- Carries a glass code disc on the end of a motor's shaft, and holds the rear bearing's inner ring against its shoulder.
- Datum: the motor's mounting face, z rearward.
- Shaft stub: 7.99 across, ends at z 81.8, M3 thread in its end. A slot 2.1 wide, with its floor at radius 2.8, runs from z 78.15 out through the end.
- Bearing's inner ring: rear face at z 76, 17.1 across.
- A fixed wall with a 17 bore surrounds the hub from z 76.5 to 78.
- Disc: 30 across, bore 10.1, 1 thick, front face at z 83.4. It is centred under a camera, then bonded.
- A circuit board lies at z 86.3, with an 8 mm hole on the axis.
- The disc must keep its angle to the shaft for life, at up to 6000 rpm and about 95 °C.
- 100,000 a year.

What counts is that the disc runs true. The hub is turned from brass C360, with its bore and disc seat cut in one chucking.

The body is 16 across, which leaves 0.5 to the fixed wall. The bore is 8.02 for a close slide on the stub. Its floor lies at z 82.2, 0.4 behind the stub's end, so an M3 screw through it presses the hub on the bearing's ring and never bottoms on the stub.

The disc lies on a flat land between 10 and 16 across. A 10 mm pilot leaves 0.05 per side for centring.

A 2 mm dowel, pressed in from the side at z 79.5, reaches into the stub's slot and sets the angle to about ±0.7°; the screw's clamping holds it there. It lies across the axis, so speed tries to throw it out. Its hole is reamed to 1.990 to 1.996, which is tight on every m6 dowel by at least 0.006. The pull is only about 0.3 N.

The part in FreeCAD (millimetres):

```python
"""Encoder hub. Its screw draws it against the rear bearing's inner ring, which clamps both to the shaft; its dowel clocks it to the magnets."""

import FreeCAD as App
import Part
from FreeCAD import Vector

lead_in = 0.4
m3_clear = 3.4
rear_w = 8
rear_z = 68
hub_d, hub_bore, hub_floor, hub_pilot_d, hub_end = 16, 8.02, 82.2, 10, 84.8
hub_pin_z = 79.5
hub_pin_hole = 1.99  # 2 N6: tight on every m6 dowel, so that the turning hub can't throw it out
rear_end = rear_z + rear_w
disc_z = 83.4


def turned(*profile):
    """A body of revolution about Z from (radius, z) corners."""
    points = [Vector(r, 0, z) for r, z in profile]
    section = Part.Face(Part.makePolygon(points + points[:1]))
    return section.revolve(Vector(0, 0, 0), Vector(0, 0, 1), 360)


hub_outside = [(hub_d / 2 - 0.3, rear_end), (hub_d / 2, rear_end + 0.3), (hub_d / 2, disc_z), (hub_pilot_d / 2, disc_z), (hub_pilot_d / 2, hub_end - 0.3), (hub_pilot_d / 2 - 0.3, hub_end)]
hub_inside = [(m3_clear / 2, hub_end), (m3_clear / 2, hub_floor), (hub_bore / 2, hub_floor), (hub_bore / 2, rear_end + lead_in), (hub_bore / 2 + lead_in, rear_end)]

hub = turned(*hub_outside, *hub_inside)
hub = hub.cut(Part.makeCylinder(hub_pin_hole / 2, hub_d, Vector(0, 0, hub_pin_z), Vector(1, 0, 0)))

result = hub
Part.show(result)
```
